- Job: one of two equal layers that form the soft face of a vacuum gripper for cartons. A dust mesh lies between the layers.
- The whole face must give 10 mm under pressure.
- Datum: centre of the face. Suction points lie in five rows 23 mm apart across, with 12, 11, 12, 11 and 12 points at 23 mm pitch, each row centred.
- At each point, air passes within 6.9 mm of the centre; this must stay open.
- Two 3 mm steel pins stand 136 mm either side of centre along and 23 mm off centre across. They reach 2.5 mm into the upper layer.
- Load: 444 N, safety included, at -40 kPa.
- The gripper above is 321 x 130 mm; the face may overhang it by 2 mm.
- Paper dust, rough board, indoor use.
- 600 a year.

The load sets the openings: 444 N at 40 kPa needs 11,100 mm², or 191 mm² for each of the 58 points. A 16 mm hole gives 201 mm² and clears the 6.9 mm air zone by 1.1 mm.

EPDM sponge seals on rough board and can be squeezed to half its thickness. Two layers of 10 mm then give the 10 mm asked. A steel-rule die cuts this thickness and makes all the holes in one stroke, and both layers come off the same die.

The sheet is 320 x 130 mm. It leaves 7 mm of foam between cells in a row, 11 mm along the sides and 25.5 mm at the ends. Holes of 10 mm clear the pins by 3.5 mm all round, so squeezed foam has room to spread. They stay 8 mm from the nearest cell, which keeps them out of the seal. The sponge is self-adhesive, so the layers need no separate glue.

The part in CadQuery (millimetres):

```python
"""Foam pad."""

import cadquery as cq

FACE_L, FACE_W = 320, 130
PAD_T, PAD_R = 20, 1
PAD_LAYERS = 2  # each thin enough for a steel-rule die, with the dust mesh between them
CELL_D, CELL_PITCH = 16, 23
CELL_ROWS, CELLS_IN_ROW = 5, 12  # every other row has one cell less
PIN_SPAN = 272
PIN_ROOM = 10
LAYER_T = PAD_T / PAD_LAYERS
ROW_XS = [(row - (CELL_ROWS - 1) / 2) * CELL_PITCH for row in range(CELL_ROWS)]
CELLS = [((k - (CELLS_IN_ROW - row % 2 - 1) / 2) * CELL_PITCH, x) for row, x in enumerate(ROW_XS) for k in range(CELLS_IN_ROW - row % 2)]  # along, across
PINS = [(end * PIN_SPAN / 2, ROW_XS[-2]) for end in (-1, 1)]

result = (
    cq.Workplane("XY")
    .box(FACE_L, FACE_W, LAYER_T, centered=(True, True, False))
    .edges("|Z")
    .fillet(PAD_R)
    .faces(">Z")
    .workplane(origin=(0, 0, 0))
    .pushPoints(CELLS)
    .hole(CELL_D)
    .pushPoints(PINS)
    .hole(PIN_ROOM)
)
```
